Design the end fitting that joins a cargo strap to a vehicle. It drops by hand over lashing rings and rails up to 16 mm thick and must seat itself there as the strap tightens.

The strap is 50 mm polyester webbing with its edges folded in, 34 mm wide where it loops round the fitting. The loop is sewn closed after it is threaded, so the opening may be closed all round. The webbing must bear on something round and smooth.

Rated pull is 20 kN, in line with the strap, and nothing may break below 40 kN. The fitting gets rain, road spray and hard knocks. Two go in every set: 400,000 a year.

A forged hook would carry the load, but at 400,000 a year bent wire is cheaper and gives the webbing a round bar. One length of 12 mm 23MnB4 makes two J's side by side and the eye above them.

Each J takes 10 kN. A 16 mm anchor against the shank pulls 14 mm from the wire's centreline, so the bending stress is 10,000 × 14 / 170 = 824 MPa. That is too much for soft wire, so the hook is hardened after bending and welding, then plated.

The J is 18 mm clear. Its floor slopes, so the anchor slides toward the shank, where the lever is shortest. The eye is 38 mm clear for the 34 mm loop. The two shanks run straight for 18 mm, 0.2 mm apart, which gives room for a weld in the groove on each side to close the eye. Every bend has an 11 mm centreline radius.

CAD program (CadQuery, mm):

```python
"""Hook."""

from math import cos, radians, sin
import cadquery as cq

HOOK_D, HOOK_BAR, HOOK_R, HOOK_ANGLE, HOOK_SHANK, HOOK_TIP, HOOK_GAP = 12, 28, 11, 45, 18, 8, 0.2
HOOK_SEAT, HOOK_SEAT_ANGLE = 9, 65  # the J's floor slopes, so that the anchor slides up to the shank
SHANK_X = (HOOK_D + HOOK_GAP) / 2
HOOK_LEG = (HOOK_BAR / 2 + HOOK_R * (2 * cos(radians(HOOK_ANGLE)) - 1) - SHANK_X) / sin(radians(HOOK_ANGLE))
HOOK_NECK = HOOK_R * (1 + 2 * sin(radians(HOOK_ANGLE))) + HOOK_LEG * cos(radians(HOOK_ANGLE))


def hook_wire():
    """From one tip to the other; the eye's bar lies on the x axis and the J turns down."""
    seat_cos, seat_sin = cos(radians(HOOK_SEAT_ANGLE)), sin(radians(HOOK_SEAT_ANGLE))
    shank_y = -HOOK_SHANK - HOOK_NECK
    tip_y = HOOK_TIP + HOOK_SEAT * seat_cos + shank_y
    tip_z = -2 * HOOK_R - HOOK_SEAT * seat_sin
    jay_path = (
        cq.Workplane("YZ", origin=(SHANK_X, 0, 0))
        .moveTo(tip_y, tip_z)
        .hLine(-HOOK_TIP)
        .tangentArcPoint((-HOOK_R * seat_sin, HOOK_R * (1 - seat_cos)))
        .polarLine(HOOK_SEAT, 180 - HOOK_SEAT_ANGLE)
        .tangentArcPoint((shank_y, 0), relative=False)
    )
    jay = (
        cq.Workplane("XZ", origin=(SHANK_X, tip_y, tip_z))
        .circle(HOOK_D / 2)
        .sweep(jay_path, transition="transformed")
    )

    eye_cos, eye_sin = cos(radians(HOOK_ANGLE)), sin(radians(HOOK_ANGLE))
    eye_path = (
        cq.Workplane("XY")
        .moveTo(SHANK_X, shank_y)
        .vLine(HOOK_SHANK)
        .tangentArcPoint((HOOK_R * (1 - eye_cos), HOOK_R * eye_sin))
        .polarLine(HOOK_LEG, 90 - HOOK_ANGLE)
        .tangentArcPoint((HOOK_BAR / 2, 0), relative=False)
        .hLine(-HOOK_BAR)
        .tangentArcPoint((-HOOK_R * eye_cos, -HOOK_R * (1 + eye_sin)))
        .polarLine(HOOK_LEG, HOOK_ANGLE - 90)
        .tangentArcPoint((-SHANK_X, -HOOK_NECK), relative=False)
        .vLine(-HOOK_SHANK)
    )
    eye = (
        cq.Workplane("ZX", origin=(SHANK_X, shank_y, 0))
        .circle(HOOK_D / 2)
        .sweep(eye_path, transition="transformed")
    )
    return eye.union(jay).union(jay.mirror("YZ"))


result = hook_wire()
```
